Design the piece that lets a whip aerial be clamped to the thin, curved deck of a survey drone. The deck is 1.3 mm thick. At the aerial it slopes down aft by about 9°, and it falls away by about 0.5 mm at 8 mm to either side. The aerial leans aft by 8°, so it stands nearly square to the deck. Its M6 stud reaches 9 mm below the deck's outer face and takes a nut 3 mm thick and 10 mm across flats. The aerial is 106 mm long and may be knocked at its tip with 5 N. Sixty a year are needed, for −20 to 70 °C.

A nut drawn up against a curved shell bears on two points and dents it. This pad has the deck's own curve on top and a flat face below, square to the stud. Printing in PA12 powder gives the curved face at no extra cost.

The pad is 16 mm across, so the nut's corners, 11.5 mm apart, lie well inside it. A 5 N knock at the tip makes 0.53 N m, which the pad's 8 mm radius turns into about 66 N at its edge, spread over the deck.

From the deck's outer face to the nut is 4.5 mm. With the 3 mm nut that uses 7.5 mm of the stud and leaves 1.5 mm showing. Less the deck and its glue, the pad is about 3 mm thick in the middle. The hole is 6.5 mm, and the pad is bonded in place so that it can't turn with the nut.

CAD program (build123d, mm):

```python
"""Aerial seat. Gives the aerial's nut a flat face under the curved deck.

Drawn where it sits in the drone: x to port, y aft, z up from the ground. AERIAL is where the aerial meets the deck's outer face.
"""

import functools
import math
from collections import namedtuple
from build123d import *

CUT, KEEP = Mode.SUBTRACT, Mode.INTERSECT
SKIN_BOND = 0.18
Lines = namedtuple("Lines", "rows parting front rear")
POD = Lines(((-484, 0, 163, 163), (-440, 37, 132, 205), (-350, 65, 111, 243), (-225, 78, 109, 271), (-50, 81, 115, 288),
             (130, 76, 127, 294), (330, 62, 136, 269), (500, 50, 145, 251), (612, 37, 159, 233), (680, 27, 171, 225)), 185, -225, 612)
FULLNESS, DRAFT = 2.3, 1.5  # 2 would be an ellipse
POD_WALL = 1.3
LINING = POD_WALL + SKIN_BOND
AERIAL_Y = 530
AERIAL_LEAN = 8
AERIAL_STUD = 6
AERIAL_GRIP = 4.5


def raised(seats, height):
    return [s * Pos(0, 0, height) for s in seats]


def bosses(seats, d, length, mode=Mode.ADD):
    with Locations(*seats):
        Cylinder(d / 2, length, align=(Align.CENTER, Align.CENTER, Align.MAX), mode=mode)


def holes(seats, d, depth, above=0):
    bosses(raised(seats, above), d, depth + above, CUT)


def steps(a, b, count):
    return [a + (b - a) * k / count for k in range(count + 1)]


def spline(points, tangents=None):
    return Edge.make_spline(points, tangents, parameters=list(range(len(points))), scale=False)


def closed(*runs):
    """A face bounded by runs in turn, joined by straight lines. A run is an edge or a point."""
    ends = [(r @ 0, r @ 1) if isinstance(r, Edge) else (Vector(r), Vector(r)) for r in runs]
    edges = []
    for run, (_, end), (start, _) in zip(runs, ends, ends[1:] + ends[:1]):
        edges += [run] * isinstance(run, Edge) + ([Edge.make_line(end, start)] if (end - start).length > 1e-6 else [])
    return Face(Wire(edges))


@functools.cache
def fair_curve(lines):
    return Edge.make_spline([row[1:] for row in lines.rows], parameters=[math.sqrt(row[0] - lines.rows[0][0]) for row in lines.rows]).geom_adaptor()


def girth(lines, y, inset=0.0):
    """Half width, bottom, widest line, top and fullness at y, inset under the skin. Past the parted length the section grows round."""
    tip, end = lines.rows[0][0], lines.rows[-1][0]
    here, before, after = (fair_curve(lines).Value(math.sqrt(v - tip)).Coord() for v in (y, y - 0.01, y + 0.01))
    half, bottom, top = (v + way * inset * math.hypot(1, (b - a) / 0.02) for v, a, b, way in zip(here, before, after, (-1, 1, -1)))
    past = min(max((lines.front - y) / (lines.front - tip), (y - lines.rear) / (end - lines.rear), 0), 1)
    ease = past * past * (3 - 2 * past)
    return half, bottom, lines.parting + ((here[1] + here[2]) / 2 - lines.parting) * ease, top, FULLNESS - (FULLNESS - 2) * ease


def arch(y, sizes, side, way=1):
    """The upper (1) or lower (-1) half of a section, from port to starboard or back."""
    half, bottom, mid, top, n = sizes
    high, lean, points = (top if side > 0 else bottom) - mid, math.tan(math.radians(DRAFT)) * (n - 2) / (FULLNESS - 2), []
    for a in steps(0, math.pi, 14):
        r = (abs(math.cos(a)) ** n + abs(math.sin(a)) ** n) ** (-1 / n)
        points.append(Vector(way * (half - lean * abs(high) * r * math.sin(a)) * r * math.cos(a), y, mid + high * r * math.sin(a)))
    return spline(points, [Vector(-way * lean * abs(high), 0, rise * high) * (math.pi / 14) for rise in (1, -1)])


def stations(lines, y0, y1):
    tip = lines.rows[0][0]
    a, b = math.sqrt(y0 - tip), math.sqrt(y1 - tip)
    return [tip + u * u for u in steps(a, b, max(5, round(30 * (b - a) / math.sqrt(lines.rows[-1][0] - tip))))]


@functools.cache
def streamlined(lines, y0, y1, inset=0.0, side=0):
    """The solid body from y0 to y1, or its half on one side of the parting."""
    faces = []
    for y in stations(lines, y0, y1):
        sizes = girth(lines, y, inset)
        faces.append(closed(arch(y, sizes, side)) if side else closed(arch(y, sizes, 1), arch(y, sizes, -1, -1)))
    with BuildPart() as body:
        loft(faces)
    return body.part


AERIAL = Pos(0, AERIAL_Y, girth(POD, AERIAL_Y)[3]) * Rot(-AERIAL_LEAN, 0, 0)

with BuildPart() as pad:
    add(streamlined(POD, AERIAL_Y - 20, AERIAL_Y + 20, LINING))
    bosses([AERIAL], 16, AERIAL_GRIP, KEEP)
    holes([AERIAL], AERIAL_STUD + 0.5, AERIAL_GRIP)

result = pad.part
```
